Between the vertical carriage and the sprung screwdriver sits a plate that carries the driver's guide rail. Datum: the line through the carriage's two lower screws, on its front faces. The carriage has two ears, from x = ±31 to ±43 and from 8 below to 60 above datum, with M5 threads at x = ±37, heights 0 and 50. A fixed cover 59 wide stands 1 mm behind those faces. The foot plate under it, 60 wide, stands 0.5 mm behind them and passes between 30 and 140 below datum as the carriage travels. The rail is 15 wide, with M4 screws on the centre line at 4, 64 and 124 below datum, and it reaches from 16 above to 144 below. A spring abutment 48 wide and 10 high is centred 53 above; its M4 threads, at x = ±7, open to the rear. Tall work passes beneath, up to 162 below datum. The bit pushes up with 71 N, 79 mm ahead of the ears. Yearly quantity is 400.

The rail needs a flat, stiff seat, and the ears are twice as far apart as the rail needs in width. That gives a T: 86 mm wide across the ears and 42 mm below them, 220 mm tall, ending 2 mm above the tall work. I mill it from 10 mm thick 6061 and anodise it.

The thickness serves three sets of screws. M5 heads sink 5.5 mm into the front, the rail's M4 screws get threads right through, and the abutment's M4 heads sink 5 mm into the back. They have to, because the cover stands only 1 mm behind.

The bit's push makes 71 N x 79 mm, or 5.6 N m. At a rail hole the neck has 38 x 10 mm left, which gives about 9 N/mm². The inner corners have an 8 mm radius, so the load turns gently into the ears.

The model, in OpenSCAD:

```openscad
// Slide plate. y = 0 is its front face; the brief's datum lies at y = 10, z = 39.

$fn = 96;
eps = 0.01;

SIDES = [-1, 1];  // left, right

// Screw sizes: [clearance, counterbore]
M4 = [4.5, 8];
M5 = [5.5, 9.5];

RAIL_15_PITCH = 60;
Z_Z = 399;
EAR_SCREWS = [for (s = SIDES, z = [130, 180]) [s * 37, z]];
SHELF_Z = 490;
SLIDE_T = 10;
SLIDE_W = 86;
SLIDE_NECK = 42;
SLIDE_Z = [-121, 31, 99];
NECK_FILLET = 8;
NECK_CHAMFER = 6;
CORNER_CHAMFER = 3;
FLOAT_RAIL_L = 160;
FLOAT_RAIL_Z = -25;
FLOAT_RAIL_HOLE = 4;
SPRING_L = 87;
SPRING_BLOCK_H = 10;
SPRING_BLOCK_SCREWS = [-7, 7];

SLIDE_SCREWS = [for (p = EAR_SCREWS) [p[0], Z_Z + p[1] - SHELF_Z]];

function both_halves(points) = concat(
    points,
    [for (i = [len(points) - 1 : -1 : 0]) [-points[i][0], points[i][1]]]
);

function rail_holes(pitch, length, middle = 0) =
    let (count = floor((length - 12) / pitch) + 1)
    [for (k = [0 : count - 1]) middle + (k - (count - 1) / 2) * pitch];

// A hole from y = 0 towards +y
module drilled(d, deep) {
    translate([0, -eps, 0])
        rotate([-90, 0, 0])
            cylinder(d = d, h = deep + eps);
}

module counterbored(screw, through, seat) {
    drilled(screw[0], through);
    drilled(screw[1], seat);
}

module shape() {
    low = SLIDE_Z[0];
    step = SLIDE_Z[1];
    top = SLIDE_Z[2];
    neck = SLIDE_NECK / 2;
    side = SLIDE_W / 2;
    r = NECK_FILLET;
    c = CORNER_CHAMFER;

    polygon(both_halves(concat(
        [[neck - NECK_CHAMFER, low], [neck, low + NECK_CHAMFER]],
        [for (i = [0 : 24])
            let (a = 180 - i * 90 / 24)
            [neck + r + r * cos(a), step - r + r * sin(a)]],
        [[side - c, step], [side, step + c], [side, top - c], [side - c, top]]
    )));
}

module plate() {
    difference() {
        translate([0, SLIDE_T, 0])
            rotate([90, 0, 0])
                linear_extrude(SLIDE_T)
                    shape();

        for (p = SLIDE_SCREWS)
            translate([p[0], 0, p[1]])
                counterbored(M5, SLIDE_T + eps, 5.5);

        for (z = rail_holes(RAIL_15_PITCH, FLOAT_RAIL_L, FLOAT_RAIL_Z))
            translate([0, 0, z])
                drilled(FLOAT_RAIL_HOLE, SLIDE_T + eps);

        // Spring block screws, sunk from the back face
        for (x = SPRING_BLOCK_SCREWS)
            translate([x, SLIDE_T, SPRING_L + SPRING_BLOCK_H / 2])
                mirror([0, 1, 0])
                    counterbored(M4, SLIDE_T + eps, 5);
    }
}

plate();
```
